The rear axle support of our garden wagon is a square steel tube, 25 x 25 mm with a 2 mm wall, hung under the bed on two M12 studs that pass vertically right through it. The nuts tighten from below on 24 mm washers. Without help the tube would be squeezed flat, so we want a spacer inside it at each stud.

When the loaded wagon hits a paving edge, each stud can pull with 11 kN. The tube is also highly stressed in bending just there, so take as little out of its walls as you can. The spacer's ends should finish level with the tube's top and bottom faces, and it must not get lost or shift before the axle is fitted. 60,000 a year.

The spacer has to carry the stud's pull in compression while needing the smallest possible hole in the tube. A plain round bush, 16 mm outside with a 1.6 mm wall, leaves a 12.8 mm bore, so the M12 stud passes with 0.8 mm to spare for jig errors.

Its ring of steel is 72 mm², so 11 kN gives about 150 MPa, which S235 stands. A thicker wall would need a bigger hole in the support, exactly where the support can't spare the metal.

It is sawn 25 mm long, the full height of the tube, set through both walls and welded in, then ground flush. Bed and washer then bear on the bush's ends as well as on the tube, and it can't drop out before assembly.

The model, in CadQuery:

```python
"""Stud bush, drawn lying along X with its middle at the origin; in the axle support it stands upright."""

import cadquery as cq

TUBE = 25
STUD_BUSH = (16, 1.6)


def make_bush(outside, wall, length=TUBE):
    return (
        cq.Workplane("YZ")
        .circle(outside / 2)
        .circle(outside / 2 - wall)
        .extrude(length / 2, both=True)
    )


result = make_bush(*STUD_BUSH)
```
